- The lower end of a camera arm's forearm: it joins the tube to the two side plates of the elbow.
- Datum: the tube's axis, and the tube's end face.
- Tube: aluminium, 90 across with a 4 mm wall, welded on square.
- Elbow plates: 104 wide, inner faces 144 apart. Both have holes for M8 screws at x -34, 0, 34 and for 6 mm dowels at x ±45, all 10 below the tube's end. They must sit parallel, since the elbow's drum turns between them.
- Through the middle must pass cables, hoses, a 30 mm plug, and a key for four screws at the tube's far end, whose heads lie within a 54 mm circle.
- Elbow torque: 90 N m holding, 260 N m peak.
- Seawater; 2 a year.

Welding pulls a plate out of true, yet the elbow plates must end up parallel and 144 apart. So the laser leaves stock on the two edges that carry them. These edges, with their threads and dowel holes, are milled only after the tube is on.

The foot is 104 x 144 and 20 thick, which puts the screws in the middle of its edge. Around the tube it leaves 7 mm for the weld. The material is 6061-T6, which welds to the tube.

The bore is 76. It passes the key, the lines and the 30 mm plug, with room for a rubber lining, and leaves a 3 mm ledge inside the tube. At each side 14 mm of metal remain.

Each edge has three M8 threads for 15 mm of engagement. The middle one's drilled hole ends 14.5 mm short of the bore. Two 6 mm dowels in each edge fix the plates' angle.

The part in FreeCAD (millimetres):

```python
"""Forearm foot. z runs along the tube's axis from the foot's lower face; the tube's end face is at z = 20, and the elbow plates lie on the edges at -y and +y."""

import FreeCAD as App
import Part
from FreeCAD import Vector
from math import ceil

BOTH = (1, -1)


def pair(size, middle=0):
    return middle + size, middle - size


PITCH = {3: 0.5, 4: 0.7, 5: 0.8, 6: 1, 8: 1.25, 10: 1.5, 12: 1.75, 16: 2, 20: 2.5}
DOWEL_L = {6: 12, 8: 16, 10: 24}
BULKHEAD = 10
PLATE_PILOT = 3
PLATE_T = 7
SPIGOT = 10
CAP_T = 10
HUB_FACE = 8
HUB_RECESS = 2


def motor_sizes(**given):
    """A frameless motor with its shaft, bearings and brake; z = 0 is the back of the reducer."""
    m = dict(given)
    m["plate_face"] = -BULKHEAD - m["l"] - 2
    m["plate_seat"] = m["plate_face"] - PLATE_PILOT
    m["plate_back"] = m["plate_seat"] - PLATE_T
    m["brake_back"] = m["plate_back"] - m["brake_l"]
    m["cap_inside"] = m["brake_back"] - 6
    return m


def actuator_sizes(**given):
    a = dict(given)
    a["nose_back"] = -a["nose_t"] - SPIGOT
    a["motor_z"] = a["nose_back"] - a["reducer_l"]
    a["case_back"] = a["motor_z"] + a["motor"]["cap_inside"] - SPIGOT
    a["back"] = a["case_back"] - CAP_T
    a["half_gap"] = (HUB_FACE - HUB_RECESS - a["back"] + 2) / 2  # to the cheeks on both sides of a drum
    return a


SMALL = motor_sizes(l=24, brake_l=16)
TIP = actuator_sizes(motor=SMALL, nose_t=10, reducer_l=28)
FOOT_T = 20
LOWER = dict(drum=TIP, tube=90, wall=4, foot_w=104, screw=8, bolts=(-34, 0, 34),
             dowel=6, dowels=pair(45))


def drill(shape, points, out, d, depth):
    """Holes from points on a face that looks along out."""
    return shape.cut([Part.makeCylinder(d / 2, depth, point, -out) for point in points])


def tap(shape, points, out, size, engaged):
    """Blind threads for screws that go in so far: the tap runs 1.5 pitches further, the drill two more."""
    thread = ceil(engaged + 1.5 * PITCH[size])
    shape = drill(shape, points, out, size, thread)
    return drill(shape, points, out, round(size - PITCH[size] + 0.01, 1), thread + 2 * PITCH[size])


def dowel_holes(shape, points, out, d):
    """Blind holes for half a dowel's length."""
    return drill(shape, points, out, d, DOWEL_L[d] / 2 + 0.5)


def foot_bore(link):
    return link["tube"] - 2 * link["wall"] - 6


link = LOWER
half_gap = link["drum"]["half_gap"]

foot = Part.makeBox(link["foot_w"], 2 * half_gap, FOOT_T, Vector(-link["foot_w"] / 2, -half_gap, 0))
foot = foot.cut(Part.makeCylinder(foot_bore(link) / 2, FOOT_T))
for side in BOTH:
    out = Vector(0, side, 0)
    foot = tap(foot, [Vector(x, side * half_gap, FOOT_T / 2) for x in link["bolts"]], out, link["screw"], 15)
    foot = dowel_holes(foot, [Vector(x, side * half_gap, FOOT_T / 2) for x in link["dowels"]], out, link["dowel"])

result = foot
Part.show(result)
```
